The front fork of a small robot hangs from its steering servo, and this is the piece between the servo's horn and the fork's two sides. From the steering axis, the horn has a locating ring 6.6 mm across and 1 mm high on its lower face and two 1.6 x 5 mm tapping screws 10 mm ahead and behind, whose tips stand 3.5 mm below it; a centre screw with a 4.5 mm head is driven from below. The sides are 4 mm plates with inner faces 13 mm apart and notches 12.2 mm wide and 4 mm deep, and the tyre's top is 7.1 mm below the horn's face. The servo stalls at 0.14 N m. Indoor use, 200 a year.

There are 7.1 mm between horn and tyre. A 4 mm plywood plate uses just over half of that and leaves 3.1 mm above the tyre. It also gives the 3.5 mm screw tips enough wood without letting them through.

The body is 25 x 13 mm, and its long edges are the shoulders that set the distance between the fork's sides. A tab 12 mm wide and 4 mm long on each edge fills the notch in that side, with 0.5 mm lead-ins on its corners, and is glued.

One 6.8 mm hole on the axis does two jobs: it centres the horn by its ring, and it lets the centre screw and its driver through. The horn's screws go into 1.2 mm pilots 20 mm apart, so at stall each carries 140/20 = 7 N. Laser cutting places all three holes and both shoulders in one pass, which keeps the fork true to its axis.

The model, in CadQuery:

```python
"""Fork crown."""

import cadquery as cq

PLY = 4  # set to the measured sheet: the tabs' length follows it
PLAY = 0.1  # a side, round the horn's ring
LEAD_IN = 0.5  # on the ends of the tabs
HORN_RING_D = 6.6
HORN_PILOT = 1.2
HUB_HOLE_D = HORN_RING_D + 2 * PLAY
FORK_GAP, FORK_HALF, CROWN_TAB = 13, 12.5, 12
CROWN_SCREW_U = 10

tabs = (
    cq.Workplane("XY")
    .rect(CROWN_TAB, FORK_GAP + 2 * PLY)
    .extrude(PLY)
    .edges("|Z")
    .chamfer(LEAD_IN)
)

result = (
    cq.Workplane("XY")
    .rect(2 * FORK_HALF, FORK_GAP)
    .extrude(PLY)
    .union(tabs)
    .cut(cq.Workplane("XY").circle(HUB_HOLE_D / 2).extrude(PLY))  # centres the horn and passes its screw
    .cut(
        cq.Workplane("XY")
        .pushPoints([(-CROWN_SCREW_U, 0), (CROWN_SCREW_U, 0)])
        .circle(HORN_PILOT / 2)
        .extrude(PLY)
    )
)
```
